Loose bait, 3 kg or 2.6 litres of it, rides in this open container at the stern of a model boat and is thrown out when it tips 105° about a crosswise hinge. Measured from the hinge axis, the hinge and two dampers bolt to a face 12 mm above it, with M3 screws 14 and 31 mm ahead at 14 and 65 mm to each side; they fill the space below that face from 37 mm ahead. A latch post hangs by an M3 screw 180 mm ahead, from a face 49 mm above the axis, and holds 25 N against the springs, 187 mm ahead. Below 30 mm above the axis, the container must swing clear of a well 175 mm wide at the top and 166 mm at its floor, which lies 96 mm below the axis; the front wall is 173 mm ahead. The latch post, 17 mm across, hangs in a niche in that wall, 27 mm wide, which reaches 196 mm ahead and 12 mm below the axis. Wet use; 4,000 a year.

The container has to be light, waterproof and smooth inside, so I mould it in ABS with 2 mm walls and 2° of draft.

The lower front wall is an arc about the hinge, because a flat wall carried down to the floor would strike the well as it swings. The rear is a ramp at 65°. After 105° of tip it falls at 40°, and the rounded floor corners give wet bait little to cling to. Behind the ramp a raised ledge lies over the hinge and takes the eight screws of hinge and dampers.

A tab 3.5 mm thick reaches forward to carry the latch post, and a thumb presses on it to shut the hopper. The 25 N acts 15 mm from the front wall: 25 × 15 / 56 mm³ is about 7 MPa. Stiffness matters more than strength here, so a brow runs along the front wall, with a gusset on each side of the post. The rim curves down toward the rear lip.

CAD program (CadQuery, mm):

```python
"""Hopper. x runs aft, y to starboard and z up; the hinge axis lies at x = 542, z = 203."""

import math
import cadquery as cq

LENGTH, BEAM, HEIGHT = 575, 310, 250
KEEL_Z = 54  # height of the boat's keel above the program's zero
TOP_Z = KEEL_Z + HEIGHT
WALL = 2
DRAFT = 2
CLEAR_D = 3.4
FIN_T, FIN_DRAFT = 1.1, 0.6  # the gussets: thickness at their lower end, and draft of each side
ROOT_R = WALL / 2
HOPPER_FRONT, HOPPER_REAR, HOPPER_Y, HOPPER_TOP, HOPPER_CORNER = 370, 557, 86, 252, 9
HOPPER_LIP_Z, HOPPER_SLOPE_X, HOPPER_SLOPE_R = 241, 530, 25
HOPPER_FLOOR, RAMP_ANGLE, LEDGE_X, LEDGE_Z = 110, 65, (503, 539), 215  # deep enough for 2.6 litres, which is 3 kg of wet groundbait
TAB_X, TAB_W, TAB_T = 340, 24, 3.5
BROW_W, BROW_T, GUSSET_X, GUSSET_Y, GUSSET_Z = 6, 3, 349, 10.4, 194  # under the tab and along the front wall
HINGE_X = 542
HINGE_Z = 203
LEDGE_SCREWS_X, DAMPER_Y = (511, 528), 65
HOPPER_SCREWS, DAMPER_SCREWS = ([(x, way * y) for way in (-1, 1) for x in LEDGE_SCREWS_X] for y in (14, DAMPER_Y))
STRIKE_X = 362


def tan(degrees):
    return math.tan(math.radians(degrees))


def pegs(spots, d, z0, z1):
    """Upright core pins, d across, from z0 up to z1."""
    return cq.Workplane(origin=(0, 0, z0)).pushPoints(spots).circle(d / 2).extrude(z1 - z0)


def bucket(grow, floor, shelf, shelf_r, tail):
    """The hopper's shape, grown all round. Its front is an arc about the hinge, so that it swings out of the well;
    from the floor a ramp rises to the height shelf, where the corners (x, z) of the tail go on."""
    top, slope = HOPPER_TOP + 5, math.radians(DRAFT)
    front = lambda z: HOPPER_FRONT + (HOPPER_TOP - z) * tan(DRAFT)
    ramp = lambda z: (LEDGE_X[0] - (LEDGE_Z - z) / tan(RAMP_ANGLE), z)
    side = lambda z: HOPPER_Y + grow - (HOPPER_TOP - z) * tan(DRAFT)
    on_arc = lambda centre, radius, angle: (centre[0] - radius * math.cos(angle), centre[1] - radius * math.sin(angle))
    hinge, swing = (HINGE_X, HINGE_Z), (HINGE_X - front(HINGE_Z)) * math.cos(slope)
    knee = on_arc(hinge, swing, slope)

    # the toe's round runs from the swing arc into the floor
    toe_r = HOPPER_CORNER + 3
    toe_angle = math.asin((HINGE_Z - floor - toe_r) / (swing - toe_r))
    toe_centre = on_arc(hinge, swing - toe_r, toe_angle)
    toe_front, toe_floor = on_arc(hinge, swing, toe_angle), (toe_centre[0], floor)

    corners = [toe_floor, ramp(floor), ramp(shelf), *tail, (front(tail[-1][1]), tail[-1][1]), knee]
    profile = cq.Sketch()
    for start, end in zip(corners, corners[1:]):
        profile = profile.segment(start, end)
    profile = (
        profile.arc(knee, on_arc(hinge, swing, (slope + toe_angle) / 2), toe_front)
        .arc(toe_front, on_arc(toe_centre, toe_r, (toe_angle + math.pi / 2) / 2), toe_floor)
        .assemble()
    )
    for corner, radius in ((ramp(floor), HOPPER_CORNER + 3), (ramp(shelf), shelf_r), (tail[0], HOPPER_CORNER + 3)):
        profile = profile.reset().vertices(cq.selectors.NearestToPointSelector((*corner, 0))).fillet(radius).reset()
    if grow:
        profile = profile.wires().offset(grow, mode="i").reset()

    half = HOPPER_Y + 10
    section = (
        cq.Workplane("YZ")
        .polyline([(-side(floor - 10), floor - 10), (side(floor - 10), floor - 10), (side(top), top), (-side(top), top)])
        .close()
        .extrude(2 * LENGTH)
    )
    return (
        cq.Workplane("XZ", origin=(0, half, 0))
        .placeSketch(profile)
        .extrude(2 * half)
        .intersect(section)
        .edges()
        .filter(lambda e: abs(e.Center().y) > HOPPER_Y / 2 and e.Center().z < top - 1)
        .fillet(HOPPER_CORNER + grow)
    )


def hopper_form(depth):
    """The hopper as a solid, depth under its outer face, with a ledge at the rear under which the hinge lies."""
    rear = LEDGE_X[1] + (HOPPER_REAR - LEDGE_X[1]) * (TOP_Z - LEDGE_Z) / (HOPPER_LIP_Z - LEDGE_Z)
    return bucket(-depth, HOPPER_FLOOR, LEDGE_Z, 3, [(LEDGE_X[1], LEDGE_Z), (rear, TOP_Z)])


def over_hopper():
    """All that lies above the hopper's rim, which curves down toward the lip."""
    x0, x1, slope = TAB_X - 50, LENGTH + 30, (HOPPER_TOP - HOPPER_LIP_Z) / (HOPPER_REAR - HOPPER_SLOPE_X)
    outline = (
        cq.Sketch()
        .polygon([
            (x0, HOPPER_TOP),
            (HOPPER_SLOPE_X, HOPPER_TOP),
            (x1, HOPPER_TOP - slope * (x1 - HOPPER_SLOPE_X)),
            (x1, TOP_Z),
            (x0, TOP_Z),
            (x0, HOPPER_TOP),
        ])
        .vertices(cq.selectors.NearestToPointSelector((HOPPER_SLOPE_X, HOPPER_TOP, 0)))
        .fillet(HOPPER_SLOPE_R)
        .reset()
    )
    return cq.Workplane("XZ", origin=(0, BEAM / 2, 0)).placeSketch(outline).extrude(BEAM)


def under_tab_and_brow(edge):
    """Whether an edge is a root of the tab or of the brow at the front wall."""
    c = edge.Center()
    if abs(c.y) < 1:
        return abs(c.x - HOPPER_FRONT) < 1 and abs(c.z - HOPPER_TOP) < 0.1
    return abs(c.y) > TAB_W and -1 < c.x - HOPPER_FRONT < 3 and abs(c.z - HOPPER_TOP + BROW_T) < 0.1


def along_gussets(edge):
    """Whether an edge is a root of a gusset's side at the front wall."""
    c = edge.Center()
    return (
        abs(abs(c.y) - GUSSET_Y) < 2
        and abs(c.x - HOPPER_FRONT - 1) < 2
        and GUSSET_Z < c.z < HOPPER_TOP - 4 * BROW_T
        and edge.Length() > BROW_W
    )


gusset_end = HOPPER_FRONT + 2 * WALL
gusset_sections = [
    cq.Workplane(origin=((x + gusset_end) / 2, 0, z)).rect(gusset_end - x, thick).val()
    for z, x, thick in (
        (GUSSET_Z, HOPPER_FRONT + WALL + 0.5, FIN_T),
        (HOPPER_TOP, GUSSET_X, FIN_T + 2 * (HOPPER_TOP - GUSSET_Z) * tan(FIN_DRAFT)),
    )
]
gusset = cq.Workplane(obj=cq.Solid.makeLoft(gusset_sections, True))

# a brow along the front wall and two gussets hold the tab against the springs and the thumb
brow_x0, brow_x1 = HOPPER_FRONT - BROW_W, HOPPER_FRONT + 3 * HOPPER_CORNER
brow = (
    cq.Workplane(origin=((brow_x0 + brow_x1) / 2, 0, HOPPER_TOP - BROW_T))
    .placeSketch(cq.Sketch().rect(brow_x1 - brow_x0, 2 * (HOPPER_Y - 1)).vertices().fillet(HOPPER_CORNER).reset())
    .extrude(BROW_T, taper=-DRAFT)
)
hopper = (
    brow.cut(cq.Workplane().box(2 * LENGTH, 2 * GUSSET_Y, 2 * TOP_Z))  # room for the strike
    .union(gusset.translate((0, -GUSSET_Y, 0)))
    .union(gusset.translate((0, GUSSET_Y, 0)))
    .union(hopper_form(0))
    .cut(hopper_form(WALL))
    .cut(over_hopper())
)

# the tab carries the strike, and a thumb presses on it to shut the hopper
tab = (
    cq.Sketch()
    .polygon([
        (TAB_X, -TAB_W / 2 + 1),
        (HOPPER_FRONT + WALL, -TAB_W / 2 - 2),
        (HOPPER_FRONT + WALL, TAB_W / 2 + 2),
        (TAB_X, TAB_W / 2 - 1),
        (TAB_X, -TAB_W / 2 + 1),
    ])
    .vertices("<X")
    .fillet(7)
    .reset()
)
hopper = hopper.union(cq.Workplane(origin=(0, 0, HOPPER_TOP)).placeSketch(tab).extrude(TAB_T, taper=4))
hopper = hopper.edges().filter(under_tab_and_brow).fillet(ROOT_R)  # under tab and brow
hopper = hopper.edges().filter(along_gussets).fillet(ROOT_R / 2)  # along the gussets
hopper = hopper.cut(pegs([(STRIKE_X, 0)], CLEAR_D, HOPPER_TOP, HOPPER_TOP + TAB_T))
hopper = hopper.cut(pegs(HOPPER_SCREWS + DAMPER_SCREWS, CLEAR_D, LEDGE_Z, LEDGE_Z + WALL))

result = hopper
```
